Please design the cross wall behind a small robot's nose. It braces two nose ribs and stops the hatch when that swings open. Datum: the robot's centre line at hip-axis height; x across, z up, in mm.

- Deck: top at z 46, 2 thick, with slots for 2 mm tabs at x ±(27 to 30.5).
- Nose ribs, 2 thick, at x ±(17.65 to 19.65). They cross the wall with their lower edges at z 57 and are slotted from below up to z 64.5.
- The open hatch's two side plates, x ±(20 to 22), come to rest on the wall's rear top edge at z 71.5.
- A separate 2 mm panel behind it, x ±28 and up to z 57, closes any opening at the bottom.

Ribs, deck and panel are cemented to it. A hand may press on the open hatch's tip with 4 N, 122 from its hinge. Each stop, 15 from the hinge, then takes 16 N, mostly downward, with about 6 N forward. 200 a year, no tooling.

It is a flat bridge standing on two legs, laser-cut from 2 mm acrylic to suit the deck's slots and the cement. No tool is justified for 200.

The legs are 6 mm wide and start at x 26.5, so they overlap the rear panel by 1.5 mm on each side for cement. Between them the lower edge is at z 57, level with the undersides of the ribs.

The ribs drop into slots from above that end at z 64.5. Rib and wall therefore share the crossing almost equally, and each braces the other.

Outside each slot a horn remains for the hatch to land on. It is about 2 mm wide at the top and widens to 7 mm at the slot's foot, because the wall's sides slope outward. Most of the hatch's push runs down the plate. The forward 6 N bends the horn's foot with 6 × 7 / (7 × 2² / 6) = 9 MPa.

The model, in OpenSCAD:

```openscad
// Bulkhead, drawn flat: y here is the brief's z, and the thickness runs forward from the rear face at z = 0.

$fn = 96;
eps = 0.01;

SHEET = 2;
PLAY = 0.2;  // of a tab in its slot; the laser's kerf offset sets it
LEAD_IN = 0.4;  // chamfers at a tab's end
CORNER = 0.6;  // outer corners of all plates
END_PLAY = 0.1;
BUSH_FLANGE = 0.3;
PIVOT_GAP = BUSH_FLANGE + END_PLAY / 2;  // between two plates that swing on a bush
MAIN_Z = 44;
MAIN_TOP = MAIN_Z + SHEET;
HATCH_W = 40;  // between the hatch's side plates
RIB_X = HATCH_W / 2 - PIVOT_GAP - SHEET;  // inner face of the nose ribs
BULKHEAD_TOP = 71.5;
BULKHEAD_LAP = 64.5;
BULKHEAD_TAB = [27, 30.5];
BULKHEAD = [[0, 57], [23, 57], [26.5, 53.5], [26.5, MAIN_TOP], [32.5, MAIN_TOP], [32.5, 56], [22, BULKHEAD_TOP], [10.5, BULKHEAD_TOP], [9, 70]];

// A contour that is symmetric about x = 0, from its right half.
function both_sides(half) = concat(
    half,
    [for (i = [len(half) - 1 : -1 : 0]) if (half[i][0] != 0) [-half[i][0], half[i][1]]]
);

// The span that a plate's thickness takes.
function layer(start) = [start, start + SHEET];

// A plate's contour, its outer corners eased.
module contour(points, radius = CORNER) {
    offset(r = radius)
        offset(delta = -radius)
            polygon(points);
}

// A tab with a lead-in at its low end; from x = root on, it runs into the plate above.
module tab(xs, ys, root) {
    c = LEAD_IN;
    polygon([
        [xs[0], ys[0] + c], [xs[0] + c, ys[0]],
        [xs[1] - c, ys[0]], [xs[1], ys[0] + c],
        [xs[1], ys[1] + eps], [root, ys[1] + eps],
        [root, ys[1]], [xs[0], ys[1]]
    ]);
}

// The opening for a tab of these sizes.
module slot(xs, ys) {
    translate([xs[0] - PLAY / 2, ys[0] - PLAY / 2])
        square([xs[1] - xs[0] + PLAY, ys[1] - ys[0] + PLAY]);
}

module bulkhead() {
    corner_end = BULKHEAD[3][0] + CORNER;  // the eased corner beside the tab ends here
    linear_extrude(height = SHEET)
        difference() {
            union() {
                contour(both_sides(BULKHEAD));
                for (s = [0, 1])
                    mirror([s, 0])
                        tab(BULKHEAD_TAB, layer(MAIN_Z), corner_end);
            }
            for (s = [0, 1])
                mirror([s, 0])
                    slot(layer(RIB_X), [BULKHEAD_LAP + PLAY / 2, BULKHEAD_TOP]);
        }
}

bulkhead();
```
